Close the hull of a sewer crawler, watertight to IP67; 60 a year. Datum: floor under the rear axle, x forward, y left.

- Hull rim: z 60, x -34 to 184, 70 wide, O-ring round a 193 x 54 opening. Ten M2.5 threads at y ±32, 52.5 apart about x 75. Two 3 mm pins, 3 high, at x -29.5 and 179.5, y 5.75. End plates rise past the rim.
- Towing plate: seat at z 72, front edge x -22.3, three M4 at x -27.5, 11.5 apart; 300 N rearward.
- Buttons M10 x 0.75: x 76.5, y ±7.5.
- Charge socket M9 x 0.6: x 155, under an M14 x 1 plug with a 20 mm head.
- Lamps: three at x 112, 6 apart, one at x 100, each under a 2.8 mm light pipe with a 3.3 x 0.5 head. A 14.6 x 25 x 2 window on 1 mm tape covers the three, a 3.4 x 9.4 x 2 lens the one.
- Battery: 37 square about x 27, y -4, top z 73.5, under 2 mm foam.
- Circuit board: 55 x 46 about x 113.5, four M2.5 at ±23.5, ±19.

The lid has to seal, take a towing load and carry the controls, so I mill it from one block of 6061 and anodise it black. A 3 mm flange covers the rim and takes the ten screws. It is 0.3 mm short at each end, to drop between the end plates.

The pins, not the screws, take the 300 N. The towing plate sits on a low step, where the M4 threads end blind 2.3 mm above the rim face, so they open no leak.

Inside, the ceiling follows the contents. The deck at z 70.5 carries the board, and a dome to z 75.5 leaves the battery its 2 mm of foam. The outer shoulders have a 14 mm radius, which leaves about 2 mm of wall beside the domes. The buttons sit in a recess with a 4.5 mm panel under them. Round the socket the block stays solid, for the plug's sealing bore and thread. Each lamp gets its own small hole, sealed by the light pipe glued into it, so the window above closes no opening.

The part in FreeCAD (millimetres):

```python
"""Lid."""

import math

import FreeCAD as App
import Part
from FreeCAD import Vector

WHEELBASE = 150
PITCH = {2: 0.4, 2.5: 0.45, 3: 0.5, 4: 0.7, 5: 0.8}
CLEAR = {2: 2.4, 2.5: 2.9, 3: 3.4, 4: 4.5}
LEAD_IN = 0.5
SLIP = 0.1
BODY_L = 218
BODY_W = 70
BODY_TOP = 60
MID_X = WHEELBASE / 2
BODY_REAR, BODY_FRONT = MID_X - BODY_L / 2, MID_X + BODY_L / 2
DOWEL_IN = 5
PIN_D, PIN_L = 3, 8  # ISO 2338 pins that locate the lid on the hull
END_THREAD, SMALL_THREAD = 8.6, 6.2  # tapped depths for M4, and for M3 and M2.5
FLANGE_T, LID_W, LID_TOP, LID_R = 3, 57, 81, 14
LID_PLAY = 0.3  # at each end, so that the lid drops in between the end plates
LID_L = BODY_L - 2 * LID_PLAY
STEP_X, STEP_Z = -22, 72  # the low rear end that carries the towing plate
LID_SCREW_PITCH, LID_SCREW_Y = 52.5, 32
LID_SCREWS = [(MID_X + k * LID_SCREW_PITCH, s * LID_SCREW_Y) for s in (-1, 1) for k in range(-2, 3)]
LID_ROOM_X, LID_ROOM_W, LID_ROOM_R = (-19, 144), 50, 7
DECK_Z, CEILING_Z = 70.5, 75.5
DOME_W, DOMES_X = 46, {"dome over the battery": (-19, 52), "dome under the window": (94, 132)}
KEYS_X, KEYS_Y, KEYS_W, KEYS_L, KEYS_Z = 76.5, 7.5, 16, 31, 75
LID_WINDOW_X = 112
LID_WINDOW = (15.6, 26, 3.5)
PANE_T = 2
TAPE_T = 1
LID_LENS_X, LENS, GLUE = 100, (3.6, 9.6, 1.3), 0.1
PIPE_D = 2.8
PIPE_HEAD = (3.3, 0.5)
GAUGE_PITCH = 6  # of the three lamps behind the window
LID_PIPES = [*[(LID_WINDOW_X, k * GAUGE_PITCH) for k in (-1, 0, 1)], (LID_LENS_X, 0)]
LID_PORT_X = 155
EYE_SCREW_X = -27.5
EYE_SCREW_PITCH = 11.5
EYE_SCREWS = [(EYE_SCREW_X, k * EYE_SCREW_PITCH) for k in (-1, 0, 1)]
LID_PINS = [(x, EYE_SCREW_PITCH / 2) for x in (BODY_REAR + 4.5, BODY_FRONT - 4.5)]  # they take the pull on the towing plate
PORT_D = 22
PLUG_D = 20
PLUG_HEAD = 4.5
PLUG_M = 14
PLUG_PITCH = 1
PORT_BORE, PORT_THREAD, PORT_DEEP = PLUG_D + SLIP, 13.5, 15
SOCKET_M = 9
SOCKET_FLATS = 8.2
SOCKET_PANEL = 3
SPANNER_ROOM = 18
BUTTON_M = 10
BUTTON_FLAT = 9.3
DRIVE_X = 113.5
DRIVE_HOLES = [(i * 23.5, j * 19) for i in (-1, 1) for j in (-1, 1)]
UP, DOWN = Vector(0, 0, 1), Vector(0, 0, -1)


def core_depth(size, thread):
    """How deep the tap drill goes under a thread of that depth."""
    return round(thread + 1.5 * PITCH[size] + 0.05, 1)


def sink_hole(d, depth, at, way=DOWN):
    """A flat-bottomed hole from a point, down or up."""
    return Part.makeCylinder(d / 2, depth, at, way)


def tapped_hole(size, thread, at, way=DOWN):
    """A blind coarse thread from a point, down or up."""
    return [sink_hole(size, thread, at, way),
            sink_hole(size - PITCH[size], core_depth(size, thread), at, way)]


def port(at):
    """Sealing bore and thread for the port plug. A socket stands on its floor."""
    return [Part.makeCone(PORT_D / 2, PORT_BORE / 2, (PORT_D - PORT_BORE) / 2, at, DOWN),
            sink_hole(PORT_BORE, PLUG_HEAD, at),
            sink_hole(PLUG_M, PORT_THREAD, at),
            sink_hole(PLUG_M - PLUG_PITCH, PORT_DEEP, at)]


def prism(curves, start, end):
    """A closed outline in XY, extruded between two heights."""
    face = Part.Face(Part.Wire([c.toShape() for c in curves]))
    face.translate(Vector(0, 0, start))
    return face.extrude(Vector(0, 0, end - start))


def slab(span, width, radius, start, end):
    """A block with rounded corners between two values of x and two heights."""
    box = Part.makeBox(span[1] - span[0], width, end - start, Vector(span[0], -width / 2, start))
    upright = [e for e in box.Edges if e.BoundBox.XLength < 0.01 and e.BoundBox.YLength < 0.01]
    return box.makeFillet(radius, upright)


def pane(x, size, depth):
    """A window's recess in the top of the lid."""
    return slab((x - size[0] / 2, x + size[0] / 2), size[1], size[2], LID_TOP - depth, LID_TOP)


def lid_rooms():
    """Each room, between the heights where it lies."""
    return {"room under the deck": slab(LID_ROOM_X, LID_ROOM_W, LID_ROOM_R, BODY_TOP, DECK_Z),
            **{name: slab(span, DOME_W, LID_ROOM_R, DECK_Z, CEILING_Z) for name, span in DOMES_X.items()}}


def key_recess():
    r, y = KEYS_W / 2, (KEYS_L - KEYS_W) / 2
    a, b = Vector(KEYS_X + r, -y, 0), Vector(KEYS_X + r, y, 0)
    c, d = Vector(KEYS_X - r, y, 0), Vector(KEYS_X - r, -y, 0)
    return prism([Part.LineSegment(a, b), Part.Arc(b, Vector(KEYS_X, y + r, 0), c),
                  Part.LineSegment(c, d), Part.Arc(d, Vector(KEYS_X, -y - r, 0), a)], KEYS_Z, LID_TOP)


def socket_hole(play=0):
    """A round hole with flats on both sides."""
    r, y = (SOCKET_M + play) / 2, (SOCKET_FLATS + play) / 2
    x = math.sqrt(r**2 - y**2)
    a, b, c, d = Vector(x, -y, 0), Vector(x, y, 0), Vector(-x, y, 0), Vector(-x, -y, 0)
    return prism([Part.Arc(a, Vector(r, 0, 0), b), Part.LineSegment(b, c),
                  Part.Arc(c, Vector(-r, 0, 0), d), Part.LineSegment(d, a)], BODY_TOP, LID_TOP)


def button_hole(play=0):
    """A round hole with one flat."""
    r, y = (BUTTON_M + play) / 2, BUTTON_FLAT - (BUTTON_M - play) / 2
    x = math.sqrt(r**2 - y**2)
    a, b = Vector(-x, y, 0), Vector(x, y, 0)
    return prism([Part.Arc(a, Vector(0, -r, 0), b), Part.LineSegment(b, a)], BODY_TOP, LID_TOP)


def section_point(y, z):
    return Vector(BODY_REAR + LID_PLAY, y, z)


# Section across the lid, with its rounded top corners and its flange
half, flat, side = LID_W / 2, LID_W / 2 - LID_R, LID_TOP - LID_R
bend = LID_R * math.sqrt(0.5)
flange_z = BODY_TOP + FLANGE_T
right = [section_point(y, z) for y, z in
         [(BODY_W / 2, BODY_TOP), (BODY_W / 2, flange_z), (half, flange_z), (half, side)]]
left = [section_point(y, z) for y, z in
        [(-half, side), (-half, flange_z), (-BODY_W / 2, flange_z), (-BODY_W / 2, BODY_TOP)]]
top_right, top_left = section_point(flat, LID_TOP), section_point(-flat, LID_TOP)
section = [
    *[Part.LineSegment(p, q) for p, q in zip(right, right[1:])],
    Part.Arc(right[-1], section_point(flat + bend, side + bend), top_right),
    Part.LineSegment(top_right, top_left),
    Part.Arc(top_left, section_point(-flat - bend, side + bend), left[0]),
    *[Part.LineSegment(p, q) for p, q in zip(left, left[1:])],
    Part.LineSegment(left[-1], right[0]),
]
lid = Part.Face(Part.Wire([c.toShape() for c in section])).extrude(Vector(LID_L, 0, 0))
lid = lid.makeChamfer(LEAD_IN, [e for e in lid.Edges
                                if abs(e.CenterOfMass.z - BODY_TOP) < 0.001 and abs(e.Length - BODY_W) < 0.001])

cuts = [Part.makeBox(BODY_W, BODY_W, LID_R, Vector(STEP_X - BODY_W, -BODY_W / 2, STEP_Z))]
cuts += lid_rooms().values()
cuts.append(key_recess())
cuts.append(pane(LID_WINDOW_X, LID_WINDOW, PANE_T + TAPE_T))
cuts.append(pane(LID_LENS_X, LENS, PANE_T + PIPE_HEAD[1]))
for x, y in LID_PIPES:
    cuts.append(sink_hole(PIPE_D + GLUE, LID_TOP - BODY_TOP, Vector(x, y, LID_TOP)))
for y in (KEYS_Y, -KEYS_Y):
    cuts.append(button_hole(SLIP).translated(Vector(KEYS_X, y, 0)))
cuts.append(socket_hole(SLIP).translated(Vector(LID_PORT_X, 0, 0)))
for x, y in LID_SCREWS:
    cuts.append(sink_hole(CLEAR[2.5], LID_TOP - BODY_TOP, Vector(x, y, LID_TOP)))
cuts += port(Vector(LID_PORT_X, 0, LID_TOP))
# for the socket's nut
cuts.append(sink_hole(SPANNER_ROOM, PORT_DEEP, Vector(LID_PORT_X, 0, LID_TOP - PORT_DEEP - SOCKET_PANEL)))
for x, y in EYE_SCREWS:
    cuts += tapped_hole(4, END_THREAD, Vector(x, y, STEP_Z))
for x, y in DRIVE_HOLES:
    cuts += tapped_hole(2.5, SMALL_THREAD, Vector(DRIVE_X + x, y, DECK_Z), UP)
for x, y in LID_PINS:
    cuts.append(sink_hole(PIN_D + SLIP, PIN_L - DOWEL_IN + 1, Vector(x, y, BODY_TOP), UP))

for tool in cuts:
    lid = lid.cut(tool)

result = lid.removeSplitter()
Part.show(result)
```
